A door handle's round collar is open at the back. We need the plate that closes it, backs the door gasket and guides a sliding latch. Origin: the shaft's axis at the collar's rear rim, seen from the front, x right, y up.

- Collar: 61.4 mm inside at the rim, narrowing forward at 16 degrees. Two bosses end at height 1.5, at (17.5, 17.5) and (-17.5, -17.5); 6.4 mm spigots go on through to the door.
- Shaft: carries a 14 mm cross pin, which must pass at any angle. The door's hole is 22 mm.
- Latch: 2 mm thick, 21 mm wide, sliding 10.3 mm to the right. An arm from x = -14.5 to -12.5 reaches up to its return spring, and should stop the latch both ways.
- Spring: 5.4 mm across, along y = 16.4, 23.5 mm long at rest from the arm's right face, 13 N at most.

Someone pulling the door presses the latch onto this plate with 150 N. Damp is possible. 20,000 a year.

The plate is 1.5 mm thick, the space between the collar's bosses and its rim, so its back lies flush and presses the gasket evenly. Its edge slopes at 16 degrees to follow the collar's inside, and two 6.7 mm holes set it on the spigots.

The centre hole is 15.6 mm. It passes the 14 mm cross pin with 0.8 mm at each end, yet is smaller than the door's 22 mm hole, so the latch is supported close to the pin when someone pulls the door.

Rails 2 mm high and 21.4 mm apart guide the latch. A gap of 12.35 mm in the upper rail takes the 2 mm arm and its 10.3 mm stroke; its ends are the stops. Above that rail lies the spring's trough, 5.8 mm wide, with an outer wall and an end wall 5.4 mm high.

Injection moulding in PA6-GF30 gives rails, stops and trough in one shot, and damp can't rust it. The gate sits on a flat in the rim, where its scar stays clear of the collar.

CAD program (CadQuery, mm):

```python
"""Collar base. Closes the collar, presses the gasket, and guides the latch and its spring.
The collar's rear rim, the brief's origin, lies at Z = 136.5 here; Z points forward"""

import math

import cadquery as cq

DRAFT = 0.6
WALL = 2
PLAY = 0.2
CROSS_PIN_L = 14
DOOR = 136.5
COLLAR_R = 33
DOOR_SCREWS = [(17.5, 17.5), (-17.5, -17.5)]
BASE_T = 1.5
SPIGOT = (6.4, 1.2)
LATCH_T = 2
LATCH_W = 21
LATCH_STROKE = 10.3
LATCH_EAR = -12.5
TROUGH_END = 11
TROUGH_Y = 16.4

LOCK_SPRING = (5.4, 0.6, TROUGH_END - LATCH_EAR)

top, rail, side = DOOR + BASE_T, LATCH_W / 2 + PLAY, LOCK_SPRING[0] / 2 + PLAY


def rib(x0, x1, y0, y1, height):
    """A drafted rib that stands on the base."""
    return (
        cq.Workplane("XY", origin=((x0 + x1) / 2, (y0 + y1) / 2, top))
        .rect(x1 - x0, y1 - y0)
        .extrude(height, taper=DRAFT)
    )


base_r, flat_y = COLLAR_R - 2.5, COLLAR_R - 3.3
inset = BASE_T * math.tan(math.radians(16))

base = (
    cq.Workplane("XZ")
    .polyline([(0, DOOR), (base_r, DOOR), (base_r - inset, top), (0, top)])
    .close()
    .revolve(360, (0, 0), (0, 1))
)
flat = (  # flat for the gate
    cq.Workplane("YZ")
    .polyline([(flat_y, DOOR), (COLLAR_R, DOOR), (COLLAR_R, top), (flat_y - inset, top)])
    .close()
    .extrude(10, both=True)
)
holes = (
    cq.Workplane("XY", origin=(0, 0, DOOR))
    .circle(CROSS_PIN_L / 2 + 0.8)
    .pushPoints(DOOR_SCREWS)
    .circle(SPIGOT[0] / 2 + 0.15)
    .extrude(BASE_T)
)

result = (
    base.cut(flat)
    .cut(holes)
    # rails; the gap in the upper one stops the latch's ear both ways
    .union(rib(-10, 21, -rail - 1.5, -rail, LATCH_T))
    .union(rib(-23, LATCH_EAR - WALL - 0.05, rail, rail + 2.5, LATCH_T))
    .union(rib(LATCH_EAR + LATCH_STROKE, TROUGH_END + 1.5, rail, TROUGH_Y - side, LATCH_T))
    # the spring's trough
    .union(rib(LATCH_EAR, TROUGH_END + 1.5, TROUGH_Y + side, TROUGH_Y + side + 1.5, LOCK_SPRING[0]))
    .union(rib(TROUGH_END, TROUGH_END + 1.5, TROUGH_Y - side - 1, TROUGH_Y + side + 1.5, LOCK_SPRING[0]))
)
```
